The lining of a small holding brake is squeezed with 294 N against this stationary plate, which takes about 3 N m from it. Three 5 mm posts end level with the lining's 54 mm face, on a 30 mm radius at 65, 185 and 305°, and an M3 screw comes up through each and reaches 3 mm beyond. The lining's 48 mm hub turns through the middle, a rotating drum of 68 mm bore surrounds everything, and its web passes 4.35 mm beyond the lining's face; 1,000 plates a year.

With the web so close there is no room for nuts or screw heads on the far side, so the plate itself is tapped. Three M3 threads take the screws from behind. Each is tightened to about 2 kN, far above the 98 N it takes from the springs, and a 3 mm plate gives enough thread for that while leaving 1.35 mm to the web.

The 49 mm bore clears the turning hub by 0.5 mm all round and leaves a friction band out to the lining's 54 mm edge. The 66 mm outside stays 1 mm inside the drum and keeps 1.5 mm of metal beyond the threads.

The blank is laser cut from S235 and tapped in a jig. Both faces are ground flat so that the lining touches all round when clamped and runs free when released. Nickel plating protects the surface.

The part in build123d (millimetres):

```python
"""Brake fixed plate."""

import math
from build123d import *

BRAKE_D = 66
BRAKE_R = 30
BRAKE_POSTS = [65, 185, 305]
BRAKE_PLATE_T = 3
FIXED_PLATE_BORE = 49
UP = (Align.CENTER, Align.CENTER, Align.MIN)


def polar(radius, angle):
    return radius * math.cos(math.radians(angle)), radius * math.sin(math.radians(angle))


def circle_of(radius, angles, z=0):
    """Places on a bolt circle, each with its x pointing outward."""
    return [Location((*polar(radius, angle), z), (0, 0, angle)) for angle in angles]


with BuildPart() as plate:
    Cylinder(BRAKE_D / 2, BRAKE_PLATE_T, align=UP)
    Hole(FIXED_PLATE_BORE / 2)
    with Locations(circle_of(BRAKE_R, BRAKE_POSTS)):
        Hole(3 / 2)  # M3, through

result = plate.part
```
